- The handle by which a cook lifts a hot grill basket out and carries it level.
- Datum: free end of the basket's steel shaft.
- The shaft is 12 in diameter over its last 149 mm and has a 4 mm cross hole 50 from its end.
- The grill's hot rim lies 128 from the datum, towards the basket. Hands must stay clear of it. Outward, about 190 is free.
- Load: the full basket weighs 3.5 kg, with its centre far beyond the rim. At the front hand this makes 11 N m.
- Two hands in thick gloves, each about 90 wide.
- It turns with the basket at 13 rpm beside the fire, and is wiped with a damp cloth.
- 300 a year.

Wood conducts little heat from the steel shaft, so I choose beech dowel, turned and oiled. At 30 mm diameter a glove closes round it, and 180 mm takes two gloves side by side.

The bore is 12 mm and 100 deep. That puts the grip's mouth 28 mm outside the rim and leaves the last 80 mm solid. The 11 N m spreads along the bore as a pressure of about 6 × 11,000 / (12 × 100²) = 0.55 MPa, which is little for beech even across the grain.

A 4 mm cross hole, 50 mm from the mouth, matches the one in the shaft. A pin through both stops the grip from turning or pulling off, and does not rely on glue near a fire. Both ends have 3 mm chamfers, so no sharp edge splinters or presses into the glove.

The part in CadQuery (millimetres):

```python
"""Grip. Its mouth is at Z = 0 and +Z points away from the basket; the shaft's free end, the datum, is at Z = 100."""

import cadquery as cq

SHANK_D = 12
GRIP_D, GRIP_L, GRIP_BORE_L, GRIP_CHAMFER, GRIP_PIN = 30, 180, 100, 3, 4  # long enough for two hands


def grip_pin_hole(z):
    return cq.Workplane("YZ", origin=(0, 0, z)).circle(GRIP_PIN / 2).extrude(GRIP_D, both=True)


result = (
    cq.Workplane("XY")
    .circle(GRIP_D / 2)
    .extrude(GRIP_L)
    .edges("%CIRCLE")
    .chamfer(GRIP_CHAMFER)
    .cut(cq.Workplane("XY").circle(SHANK_D / 2).extrude(GRIP_BORE_L))
    .cut(grip_pin_hole(GRIP_BORE_L / 2))
)
```
